We need the plate that ties the free ends of two guide rods, holds a feeder's adjustable stop and carries the strip's entry. The datum is the machine's centreline at the ledge.

The rods are 24 mm thick, at ±87 mm and 32 mm up, with M10 threads 23 mm deep in their ends. The stop is an M24 × 2 screw with a lock nut, on the centreline 32 mm up. It passes on blows of 5 kN that push the plate off the rods.

Two strip guides stand on top, with their feet 62 mm up. Each has an M8 screw that reaches 13 mm below its foot, and must clamp at any width of strip up to 150 mm. An entry bracket, 5 mm thick and 25 mm wide, goes on each end, 32 mm up, with its inner face at ±105 mm and one M8 screw that reaches 11.4 mm past that face. It must not turn under 343 N acting 179 mm out. We make 300 a year, in an oily place.

The stop's blow is the greatest load. Between the rods, 5 kN gives 2,500 N × 87 mm = 217 N m. At 30 mm thick the weakest section, through the stop's thread, has about 4,000 mm³, so the stress is 54 MPa. C45 carries that easily.

The rods enter 9 mm deep seats, which fix the plate's position; the M10 screws pass through behind them.

A T-slot runs the whole width of the top, so a guide can clamp anywhere and slide out at the end. It is 14.5 mm deep, which clears the guide's screw by 1.5 mm. Under it, 3.5 mm of steel remains above the stop's thread.

Each end has a notch 25.25 mm high and 5 mm deep. The bracket lies flush in it, and the notch's walls stop it from turning, so one screw is enough. All of this is open to a milling cutter. The notch's 0.25 mm of play over 30 mm would let the bracket drop 1.5 mm at 179 mm out, so its outer end is pressed down before the screw is tightened. The M8 hole runs into the M10 screw's hole 12.5 mm in. The M8 screw ends 1.1 mm short of that; a longer one would jam against the M10 and leave the bracket loose.

The part in CadQuery (millimetres):

```python
"""End plate."""

import cadquery as cq

SIDES = (-1, 1)
LASER_PLAY = 0.25
EDGE = 0.5
M8 = 8
M24_FINE = 24
BODY_W = 220
BODY_H = 64
SIDE_Y = BODY_W / 2
AXIS_Z = BODY_H / 2
ROD_D = 24
ROD_Y = 87
ROD_IN_PLATE = 9
PLATE_T, PLATE_BOTTOM, PLATE_TOP = 30, 10, 62
PLATE_HOLE_D = 11
SLOT_W, SLOT_DEPTH, TEE_W, TEE_H = 8.5, 5, 15, 9.5
TEE_TOP = PLATE_TOP - SLOT_DEPTH
BRACKET_T = 5
ARM_W = 25
BRACKET_Y, NOTCH_W = SIDE_Y - BRACKET_T, ARM_W + LASER_PLAY


def block(length, width, z0, z1):
    return cq.Workplane("XY", origin=(0, 0, z0)).box(length, width, z1 - z0, centered=(True, True, False))


def within(x, y, z0, z1):
    """Selects what has its centre within x and y of the middle, from z0 to z1."""
    return cq.selectors.BoxSelector((-x - 0.1, -y - 0.1, z0 - 0.1), (x + 0.1, y + 0.1, z1 + 0.1))


plate = (
    block(PLATE_T, BODY_W, PLATE_BOTTOM, PLATE_TOP)
    .edges("|Z").chamfer(EDGE)
    .edges("#Z").chamfer(EDGE)
)

# tee slot
plate = (
    plate.cut(block(SLOT_W, BODY_W, TEE_TOP, PLATE_TOP))
    .cut(block(TEE_W, BODY_W, TEE_TOP - TEE_H, TEE_TOP))
)
plate = plate.edges("|Y").edges(within(SLOT_W / 2, SIDE_Y, TEE_TOP, PLATE_TOP)).chamfer(EDGE)
plate = plate.edges("#Y").edges(within(TEE_W / 2, SIDE_Y, TEE_TOP - TEE_H, PLATE_TOP - EDGE)).chamfer(EDGE)

# bracket notches
notches = (
    cq.Workplane("XY", origin=(0, 0, AXIS_Z))
    .pushPoints([(0, s * SIDE_Y) for s in SIDES])
    .box(PLATE_T, 2 * BRACKET_T, NOTCH_W)
)
plate = (
    plate.cut(notches)
    .edges("|X")
    .edges(within(PLATE_T / 2, SIDE_Y, AXIS_Z - NOTCH_W / 2, AXIS_Z + NOTCH_W / 2))
    .edges("<Y or >Y")
    .chamfer(EDGE)
)

# guide rod seats, plate screws and stop screw
rods = [(s * ROD_Y, 0) for s in SIDES]
plate = (
    plate.faces("<X").workplane(origin=(0, 0, AXIS_Z))
    .pushPoints(rods).cskHole(ROD_D, ROD_D + 2 * EDGE, 90, ROD_IN_PLATE)
    .pushPoints(rods).hole(PLATE_HOLE_D)
    .pushPoints([(0, 0)]).cskHole(M24_FINE, 25, 90)
)

# bracket screws, which open into the plate screw holes
for s in SIDES:
    notch_floor = cq.Workplane(cq.Plane((0, s * BRACKET_Y, AXIS_Z), (1, 0, 0), (0, s, 0)))
    plate = plate.copyWorkplane(notch_floor).pushPoints([(0, 0)]).cskHole(M8, 9, 90, 17)

result = plate
```
